- Five posts carry the deck of a small robot arm's base above its foot plate.
- They stand 46.8 mm from the base's axis, 72° apart. The plates are 9.5 mm wide at the tips round them.
- A servo hangs 36.8 mm below the deck's underside. Keep at least 2.5 mm between it and the foot's upper face.
- An M3 screw enters each end on the post's axis, 5 mm deep at the foot and 4.8 mm at the deck.
- A stalled shoulder tips the deck with 2.8 N m: 24 N of pull on the worst post.
- A stalled base drive twists it with 1.37 N m: 5.9 N sideways on each post.
- A board carrier clips round the lowest 10.5 mm of two posts, with jaws bored 4.9 mm to stay sprung on a 5 mm post. Pulling its power plug puts 30 N on the pair, 16 mm above the foot and 12.7 mm to one side of the middle between them.
- Dry indoor use; 2,500 a year.

The post needs only a length, two threads, enough metal round them and a 5 mm outside for the carrier's jaws. Plain 5 mm round bar of 6061-T6 does that: saw it, tap both ends and anodise it, with no turned profile.

Length is 40 mm, which leaves 40 − 36.8 = 3.2 mm under the servo. The threads run 6.5 mm deep in 7.5 mm holes, so neither screw bottoms.

The weakest section is the threaded end, where 1 mm of wall remains round the M3. Sideways load bends it with 5.9 × 20 = 118 N mm. Over a section modulus of 10.7 mm³ that is 11 MPa, and the 24 N pull adds 2 MPa. The carrier's two posts stand 55 mm apart, and the one nearer the power plug takes 30 × (27.5 + 12.7) / 55 = 22 N of its pull, which adds at most 22 × 16 / 10.7 = 33 MPa. The alloy yields at well over 200 MPa, so a thicker bar would add only weight, and would not suit the carrier's jaws.

Both ends are alike, so a post can't be fitted upside down. A 0.15 mm chamfer breaks the sawn edges.

The part in CadQuery (millimetres):

```python
"""Base standoff."""

import cadquery as cq

INCH = 25.4
UNC2 = 0.086 * INCH
M3 = 3
TAP_DRILL = {UNC2: 1.8, M3: 2.5}
BREAK = 0.3
POST_D = 5
POST_L = 40
POST_THREAD, POST_DRILLED = 6.5, 7.5
length = POST_L

result = (
    cq.Workplane("XY")
    .circle(POST_D / 2)
    .extrude(length)
    .edges("%CIRCLE")
    .chamfer(BREAK / 2)
    .faces(">Z")
    .workplane()
    .cboreHole(TAP_DRILL[M3], M3, POST_THREAD, POST_DRILLED)
    .faces("<Z")
    .workplane()
    .cboreHole(TAP_DRILL[M3], M3, POST_THREAD, POST_DRILLED)
)
```
